Design the arm that lets one road wheel of a small tracked robot rise over bumps. It swings 24° up from rest.

Positions are from the pivot axis at rest, x rearward, z up:
- Pivot: a fixed journal, 6.94 mm in diameter. A 14 mm thrust washer lies on the inner side and an 11 mm one on the outer, 2.06 mm apart.
- Wheel axle: x 17.0, z -17.0; flat seat 7.7 mm across on the outer side, M4 screw from the inner side.
- Stop pin: x 0, z 14; pressed shank, 4.05 mm over its knurl.
- Spring hook: x 3.8, z 18.1; 0.6 mm wire, pulling up to 13 N.

The wheel puts up to 19 N on the axle, 23.5 mm outside the arm's middle plane. Dry floors and grass. We need 8,000 a year.

All four connections lie in one plane, so the arm is a flat bell crank. Sheet of 1.9 mm leaves 0.16 mm of end play between the washers.

The overhung wheel sets the strength: 19 x 23.5 = 447 N mm. Across the axle hole 5.8 mm of metal remains, so taken wholly as bending the stress is 447 / (5.8 x 1.9² / 6) = 128 MPa. Aluminium 6061-T6 yields at about 276 MPa.

At 8,000 a year a blanking tool pays. The pivot is then reamed to 7.0 mm and the pin's hole to 4.0 mm, because both are fits; the spring's 1.5 mm eye is drilled. Anodising protects the surface.

The hub's 8 mm radius covers the larger washer, and the wheel end's 5 mm radius covers the axle seat. The pin has 2 mm of metal round it. A 6 mm fillet eases the inner corner between the legs.

CAD program (CadQuery, mm):

```python
"""Swing arm, drawn flat: the pivot axis is z through the origin, x is rearward, and y is up, the brief's z."""

import math
import cadquery as cq

SHEET = 1.9  # the stock nearest 2 mm
CLOSE_M4 = 4.2
ARM_L, ARM_ANGLE, ARM_LEG = 24, 45, 14
ARM_HUB_R, ARM_EYE_R, ARM_TIP_R, ARM_FILLET = 8, 5, 4, 6
ARM_DX, ARM_DZ = ARM_L * math.cos(math.radians(ARM_ANGLE)), ARM_L * math.sin(math.radians(ARM_ANGLE))
PIVOT_BORE = 7
ARM_PIN_HOLE = 4
NOSE_L, NOSE_ANGLE, NOSE_R, NOSE_EYE_D = 18.5, 78, 2.1, 1.5


def polar(r, degrees, centre=(0, 0)):
    return centre[0] + r * math.cos(math.radians(degrees)), centre[1] + r * math.sin(math.radians(degrees))


NOSE = polar(NOSE_L, NOSE_ANGLE)
EYE = (ARM_DX, -ARM_DZ)
TIP = (0, ARM_LEG)


def flanks(a, big, b, small):
    """Angles at which the two flanks touch both rounds."""
    angle, lean = math.degrees(math.atan2(b[1] - a[1], b[0] - a[0])), math.degrees(math.acos((big - small) / math.dist(a, b)))
    return angle - lean, angle + lean


eye_low, eye_high = flanks((0, 0), ARM_HUB_R, EYE, ARM_EYE_R)
nose_right, _ = flanks((0, 0), ARM_HUB_R, NOSE, NOSE_R)
_, nose_left = flanks(TIP, ARM_TIP_R, NOSE, NOSE_R)
_, tip_left = flanks((0, 0), ARM_HUB_R, TIP, ARM_TIP_R)

# the inner corner, where the eye's and the nose's flanks cross
corner = polar(ARM_HUB_R / math.cos(math.radians((eye_high - nose_right) / 2)), (eye_high + nose_right) / 2)

arm = (
    cq.Workplane("XY")
    .moveTo(*polar(ARM_HUB_R, eye_low))
    .lineTo(*polar(ARM_EYE_R, eye_low, EYE))
    .threePointArc(polar(ARM_EYE_R, -ARM_ANGLE, EYE), polar(ARM_EYE_R, eye_high, EYE))
    .lineTo(*corner)
    .lineTo(*polar(NOSE_R, nose_right, NOSE))
    .threePointArc(polar(NOSE_R, (nose_right + nose_left) / 2, NOSE), polar(NOSE_R, nose_left, NOSE))
    .lineTo(*polar(ARM_TIP_R, nose_left, TIP))
    .threePointArc(polar(ARM_TIP_R, (nose_left + tip_left) / 2, TIP), polar(ARM_TIP_R, tip_left, TIP))
    .lineTo(*polar(ARM_HUB_R, tip_left))
    .threePointArc(polar(ARM_HUB_R, (tip_left + eye_low + 360) / 2), polar(ARM_HUB_R, eye_low))
    .close()
    .extrude(SHEET)
    .edges(cq.selectors.NearestToPointSelector((*corner, SHEET / 2)))
    .fillet(ARM_FILLET)
)

arm = (
    arm.faces(">Z")
    .workplane(origin=(0, 0, SHEET))
    .pushPoints([(0, 0)])
    .hole(PIVOT_BORE)
    .pushPoints([EYE])
    .hole(CLOSE_M4)
    .pushPoints([TIP])
    .hole(ARM_PIN_HOLE)
    .pushPoints([NOSE])
    .hole(NOSE_EYE_D)
)

result = arm
```
